- Feeler that tells an inductive sensor whether a gripper jaw holds a sprue.
- Datum: its hinge pin, 2.54 mm diameter. x points away from the sprue, y to the jaw's tip, which is at y = 23.4.
- Jaw: slit 1.8 mm wide, tooth crests at x = -3.15. The slit's floor runs straight from (6.2, 7.4) to (3.8, 24.4), open from y = 15.5 to 20.8; behind that it curves toward the teeth at 16 mm radius.
- Stop pin: 2.04 mm diameter at (0.4, 20.9), crossing the slit.
- Sensor: 3 mm eye at (6.9, 18.2), facing the flap at 8°. It senses steel within 1.2 mm.
- Spring: pushes it toward the sprue with 1.3 N at y = 8.7.
- The opposite jaw has a groove 2.2 mm deep and 2.5 mm wide. Closing on nothing must give no signal.
- Oily air, 3,000 a year.

The sensor must see this part, so it is ferritic 430 stainless, which is magnetic and needs no plating. Everything happens in one plane, so a 1.5 mm sheet, laser cut and tumbled, does the job and leaves 0.15 mm on each side in the slit.

With no sprue the edge stands out by 4°, or 1.6 mm at the tip. That fits in the opposite groove, so empty jaws leave the flap out. A sprue presses the edge level with the teeth.

A heel reaches through the opening in the slit's floor to the eye. It stands 1.5 mm away with the flap out and 0.4 mm with it pressed in. The sensor switches at 1.2 mm at most, since the heel's edge is narrower than the eye. So at least 0.3 mm is in hand on one side and up to 0.8 mm on the other.

The hinge hole is 2.75 mm, loose enough to stay free in oil and dust. A slot round the stop pin keeps the spring from swinging the flap right out.

CAD program (build123d, mm):

```python
"""Flap, drawn about its hinge pin, standing out as without a sprue.

The jaw's frame has its origin on the jaw's own pivot, with x and y as in the brief; HINGE_AT is the hinge pin's place in it.
LUG, SLIT, EYE and the flap's heel, ends and back are measured from the sensor's seat, which lies at SEAT_AT, turned by SEAT_ANGLE.
LARGE lists the sizes of the whole gripper. Only pivot_x counts here: from the gripper's centre line to the jaw's pivot.
"""

from math import cos, degrees, radians, sin, tan
from types import SimpleNamespace as Sizes
from build123d import *

CREST_GAP = 0.05  # from the closed teeth to the centre line
LARGE = Sizes(
    grip=19, payload=0.1,  # newtons at 0.5 MPa on a 4.5 mm sprue in the middle of the teeth, and kilograms
    thick=15, bevel=3, pivot_x=10, pin_length=14,
    bore=11, nose_r=40, return_d=5.2,  # the piston's nose is an arc of that radius
    cap_pin_offset=4.2, cap_pin_length=12,  # upright, in blind holes from the underside
    web=6, slot_r=2.1,  # the web shows as the plain body's tab
    window=15.5, heel_slot=22.5, heel_floor=6.5,  # slot ends behind the pivot, and the floor beside the cylinder
    jaw_thick=6, shoulder=11, neck=-3.7, neck_r=2.5,
    tip=((-3.5, 37.2), 36.4), back=(5.4, -0.5),  # outer corner and inner length of the tip; knuckle of the back
    tail_x=6.1, tail_knee=-12, tail_end=-19.5,
    heel=(3.5, 0.6), cam=Sizes(centre=(7, -8.3), r=12, front=11, rear=36), tail_bevel=2.2,
    teeth=12, tooth_pitch=2, tooth_width=1.6, tooth_depth=0.8, first_tooth=12.6,
    spring=Sizes(wire=0.45, outer=4, coils=18, free=24, fitted=19.4, pocket=4.6, hole=5.2, y=5),
)
SEAT_AT, SEAT_ANGLE = (1, 16.5), 8
LUG = Sizes(x=1.2, end=21.7)
SLIT = Sizes(width=1.8, floor=-1, saw_r=16, run_out=4.5)  # for the flap
HINGE_AT, HINGE_PIN_D = (-6.8, 13.4), 2.5  # ISO 8752 spring pins
STOP_AT, STOP_PIN_D = (-6.4, 34.3), 2
SPRING_PIN_TIGHT = 0.04
FLAP = Sizes(thick=1.5, root=11.2, tip=36.7, proud=4,  # proud: degrees by which its edge stands out of the teeth
             heel=(13.2, 17), gap=0.4,  # its heel, and the gap to the sensor's eye, with a sprue in the jaws; it is 1.5 without one
             swing=4.5, play=0.25, slot_play=0.4, ends=(-5.1, 21.4), back=-4.9)
EYE = Sizes(d=3, x=LUG.x, y=15.1, reach=1.2)


def turned(point, angle):
    """A point turned about the origin."""
    x, y = point
    return x * cos(radians(angle)) - y * sin(radians(angle)), x * sin(radians(angle)) + y * cos(radians(angle))


def on_seat(x, y):
    """A point of the sensor's seat in the jaw's frame."""
    dx, dy = turned((x, y), SEAT_ANGLE)
    return SEAT_AT[0] + dx, SEAT_AT[1] + dy


def crest(f):
    return CREST_GAP - f.pivot_x


def flap_slot():
    """The two ends of the slot round the stop pin, which holds the flap against its spring."""
    arm = (STOP_AT[0] - HINGE_AT[0], STOP_AT[1] - HINGE_AT[1])
    slack = degrees(FLAP.slot_play / 2 / Vector(arm).length)
    return turned(arm, slack), turned(arm, FLAP.swing)


def flap_corners():
    """(x, y, radius) about the hinge, with the flap out. A sprue presses its edge level with the crests; a little further its back meets the slit's floor."""
    def seen(point, pressed=0):
        return turned((point[0] - HINGE_AT[0], point[1] - HINGE_AT[1]), pressed)
    (start, end), heel = FLAP.heel, EYE.x - FLAP.gap
    root = seen(on_seat(FLAP.back, start + (heel - FLAP.back) * tan(radians(FLAP.proud))))
    return [(*seen((crest(LARGE), FLAP.tip), FLAP.proud), 1), (*seen((crest(LARGE), FLAP.root), FLAP.proud), 1),
            (*seen(on_seat(FLAP.back, FLAP.ends[0])), 2), (*root, 0.8),
            (*seen(on_seat(heel, start), FLAP.proud), 0.3), (*seen(on_seat(heel, end), FLAP.proud), 0.3),
            (*seen(on_seat(SLIT.floor, end), FLAP.swing), 0.6), (*seen(on_seat(SLIT.floor, FLAP.ends[1]), FLAP.swing), 1)]


corners = flap_corners()
with BuildPart() as part:
    with BuildSketch():
        with BuildLine():
            FilletPolyline(*[c[:2] for c in corners], radius=[c[2] for c in corners], close=True)
        make_face()
        Circle((HINGE_PIN_D + FLAP.play) / 2, mode=Mode.SUBTRACT)
        a, b = map(Vector, flap_slot())
        SlotCenterPoint((a + b) / 2, b, STOP_PIN_D + SPRING_PIN_TIGHT + FLAP.slot_play, mode=Mode.SUBTRACT)
    extrude(amount=FLAP.thick / 2, both=True)

result = part.part
```
